This is the piece of a lid clamp that catches under the chamber's keeper and pulls the lid down. All sizes are from its own pivot, a 5 mm pin, in the shut position, x outward and z up.

The keeper's roof is flat, at z -10.5, and starts at x 22.5. It loads the piece with 1,400 N. Below the roof the keeper has a floor, and the piece must swing in over it. A link 9.6 mm thick pushes outward and 46° downward on a second 5 mm pin at x 0, z -17.5; the link's eye has a radius of 4.5 mm. The piece works between cheeks 20 mm apart.

To open, it turns 32° downward and must then be clear of the roof as the lid is lifted straight up. In that position it rests on a small bevel, which meets a flat underside at z -16.8, about 16 mm out.

The clamp is used at every wet clean, in room air with greased pins. 400 a year.

The shape is a bell crank: a tongue reaching out to the keeper and two ears reaching down to the link. The tongue ends at x 30, and its flat top at x 29, where the tip's rounding starts. Turned 32° down, its tip draws back to x 19.5, which is 3.0 mm clear of the roof's edge.

The tongue is 6.3 mm thick at its root. With the load at x 25 the bending stress there is 1,400 × 5 / 118 = 59 MPa; at the very tip it would about double. Bending fades toward the end, so the underside can ramp up and the sides taper to 15 mm. The ramp leads the tongue in over the keeper's floor: turned 32° down it lies level at z -26.9, the lowest the tongue gets, where a square end would reach z -30.1. The floor's height isn't given; any floor below z -26.9 is cleared.

The link's push is 1,400 × 25 / 12.1 = 2,900 N, on ears 4.8 mm thick with 2 mm of metal round the pin. Hence 42CrMo4 at 30 HRC.

The body is 19.6 mm wide, with a 10 mm slot for the link cut from below, open to the cutter. It stays solid across the pivot. It is profiled from bar and black nickel plated, and the tongue's top is held closely, since it sets the clamp's height.

CAD program (build123d, mm):

```python
"""Pawl."""

from build123d import *

PIN_FREE = 5.03
PIVOT_Z = 27.5
TOP = 5.5
FRAME_R = 4
ARM_W = 19.6
FORK_W = 10
SLOT_R = 3.5
INSIDE_R = 5  # inside corners suit a 3/8 inch cutter
PAWL_ARM = 17.5
EYE_R = 4.5
TONGUE_FROM, TONGUE_TO, TONGUE_Z, TONGUE_UNDER, TONGUE_W, TAPER_FROM = 20, 30, -10.5, -16.8, 15, 14
PAWL_SLOT_END, PAWL_SLOT_Z, EAR_END = 8.5, -4.5, 2.5
RAMP_L, RAMP_R, TONGUE_TIP_T = 6, 8, 2.5  # the tongue's lead-in over the keeper's floor


def outline(*corners):
    """A polygon from corners (x, y) or (x, y, radius)."""
    with BuildSketch() as shape:
        Polygon(*[corner[:2] for corner in corners], align=None)
        for x, y, radius in (corner for corner in corners if len(corner) == 3):
            fillet(shape.vertices().sort_by_distance((x, y, 0))[0], radius)
    return shape.sketch


def slot(start, end, width, radius=SLOT_R):
    """A milled slot along x."""
    with BuildSketch() as shape:
        with Locations(((start + end) / 2, 0)):
            RectangleRounded(abs(end - start), width, radius)
    return shape.sketch


def pawl_outline():
    heel, shoulder = -PAWL_ARM - EYE_R, TONGUE_FROM - (TOP - TONGUE_Z)
    return outline((-EYE_R, TOP, FRAME_R), (-EYE_R, heel, EYE_R), (EAR_END, heel, EYE_R), (PAWL_SLOT_END, TONGUE_UNDER, INSIDE_R),
                   (TONGUE_TO - RAMP_L, TONGUE_UNDER, RAMP_R), (TONGUE_TO, TONGUE_Z - TONGUE_TIP_T, 1), (TONGUE_TO, TONGUE_Z, 1),
                   (TONGUE_FROM, TONGUE_Z, INSIDE_R), (shoulder, TOP, FRAME_R))


def pawl_plan():
    half = [(-EYE_R, ARM_W / 2), (TAPER_FROM, ARM_W / 2), (TONGUE_TO, TONGUE_W / 2)]
    return outline(*[(x, -y) for x, y in half], *reversed(half))


with BuildPart() as pawl:
    with BuildSketch(Plane.XZ):
        add(pawl_outline())
        with Locations((0, 0), (0, -PAWL_ARM)):
            Circle(PIN_FREE / 2, mode=Mode.SUBTRACT)
    extrude(amount=ARM_W / 2, both=True)
    extrude(pawl_plan(), PIVOT_Z, both=True, mode=Mode.INTERSECT)
    with BuildSketch(Plane.XY.offset(PAWL_SLOT_Z)):  # fork for the link
        add(slot(-EYE_R - FORK_W, PAWL_SLOT_END, FORK_W))
    extrude(amount=-PIVOT_Z, mode=Mode.SUBTRACT)

result = pawl.part
```
